- Supports the two ends of a toothed drive belt where they are clamped to a moving carriage.
- Datum: the top of the carriage plate, at the middle of the joint.
- The belt is 15 mm wide with teeth every 5 mm, facing up. Its smooth back runs 8 mm above the plate and must not be bent there.
- Eight teeth of each end are held, 80 mm of belt in all.
- A toothed steel clamp presses from above. Its four M4 screws go down into threads in the plate, 13 mm to each side of the belt's middle and 15 mm before and behind the datum.
- Pull along the belt: 200 N in use, 400 N at most.
- Spray and grit reach it.
- 2,000 a year.

The pad fills the gap between plate and belt, so its thickness is 8 mm and the belt runs straight into the clamp. Stock 6061 plate comes in that thickness and does not rust under a belt that stays wet.

It is 86 mm long, which backs all 80 mm of clamped belt with 3 mm to spare at each end. A 26 mm width is enough for the belt but would cut through the screw holes, whose centres lie just on that edge. The middle 42 mm therefore widens to 38 mm and leaves 3.7 mm of metal outside each hole. Inside, the holes stay 3.2 mm clear of the belt's edges.

The holes are plain, 4.5 mm, because the threads are in the plate: the screws squeeze clamp, belt and pad together. The outline is laser-cut, the holes are drilled in a jig, and the piece is tumbled and anodised.

The model, in build123d:

```python
"""Belt pad."""

from build123d import *

BOTH = (-1, 1)
CLEAR = {3: 3.4, 4: 4.5, 5: 5.5, 6: 6.6, 8: 9, 10: 11, 12: 13}
BELT_T = 1
PULLEY_R = 17
BLOCK_H = 52
CLAMP_W = 26
CLAMP_L = 86
CLAMP_EARS = (38, 42)
CLAMP_HOLES = [(13 * a, 15 * b) for a in BOTH for b in BOTH]
PAD_T = BLOCK_H / 2 - PULLEY_R - BELT_T


def discs(d, *centres):
    with BuildSketch() as sketch:
        with Locations(*(centres or [(0, 0)])):
            Circle(d / 2)
    return sketch.sketch


thickness = PAD_T

with BuildPart() as part:
    with BuildSketch():
        RectangleRounded(CLAMP_W, CLAMP_L, 2)
        RectangleRounded(*CLAMP_EARS, 2)
        add(discs(CLEAR[4], *CLAMP_HOLES), mode=Mode.SUBTRACT)
    extrude(amount=thickness)

result = part.part
```
